Behind a small flush hatch in a robot's rear skin lie its isolator and service sockets, and the hatch needs something to rest on and screw to. The hatch is 127 × 50 mm and 1.5 mm thick, in a 129 × 52 mm opening in 1.5 mm steel skin; from its centre, its two M3 screws sit at (−53, ±10). With the screws out, a press on the other end should tip it out without a handle, and the sockets start 12.5 mm behind this part and the isolator's handle 6.5 mm. Two hundred a year, painted with the shell.

The support is a flat ring welded inside the skin, so the hatch lies flush on it. It is cut from 4 mm S235, which gives the M3 threads 4 mm of length where the 1.5 mm skin would give barely three turns. At 145 × 68 mm it reaches 8 mm beyond the opening all round for the weld.

The ledge is 16.5 mm wide at the screwed end and 4 mm along the sides. It stops 33 mm past the centre. Beyond that the window widens to 56 mm and runs past the hatch's end, so that end can sink.

The ledge's end then works as a pivot: pressing the last 30 mm in by 10 mm brings the other end out by 96.5/30.5 × 10 = 32 mm, enough to grip.

The model, in build123d:

```python
"""Hatch frame. The ledge that the hatch lies on"""

from build123d import *

LENGTH = 1180
HATCH_W = 127
HATCH_H = 50
HATCH_SCREWS = [(-53, 10), (-53, -10)]
HATCH_TIP = 33  # beyond this the hatch has no ledge, and a press tips it out
TAB_T = 4
CUT = Mode.SUBTRACT


def discs(points, d, plane=Plane.XY):
    with BuildSketch(plane) as sketch:
        with Locations(*points):
            Circle(d / 2)
    return sketch.sketch


def drill(points, d, plane=Plane.XY, depth=None):
    """Holes into the piece being built: from the plane against its normal, or right through."""
    extrude(discs(points, d, plane), amount=-(depth or LENGTH), both=depth is None, mode=CUT)


def windows(*rows, r=12):
    """Rounded openings from rows of u from, u to, v from, v to."""
    with BuildSketch() as sketch:
        for u0, u1, v0, v1 in rows:
            with Locations(((u0 + u1) / 2, (v0 + v1) / 2)):
                RectangleRounded(u1 - u0, v1 - v0, r)
    return sketch.sketch


with BuildPart() as part:
    with BuildSketch():
        RectangleRounded(HATCH_W + 18, HATCH_H + 18, 5)
        add(windows((HATCH_SCREWS[0][0] + 6, HATCH_W / 2, 4 - HATCH_H / 2, HATCH_H / 2 - 4), (HATCH_TIP, HATCH_W / 2 + 3, -3 - HATCH_H / 2, HATCH_H / 2 + 3), r=4), mode=CUT)
    extrude(amount=TAB_T)
    drill(HATCH_SCREWS, 3)

result = part.part
```
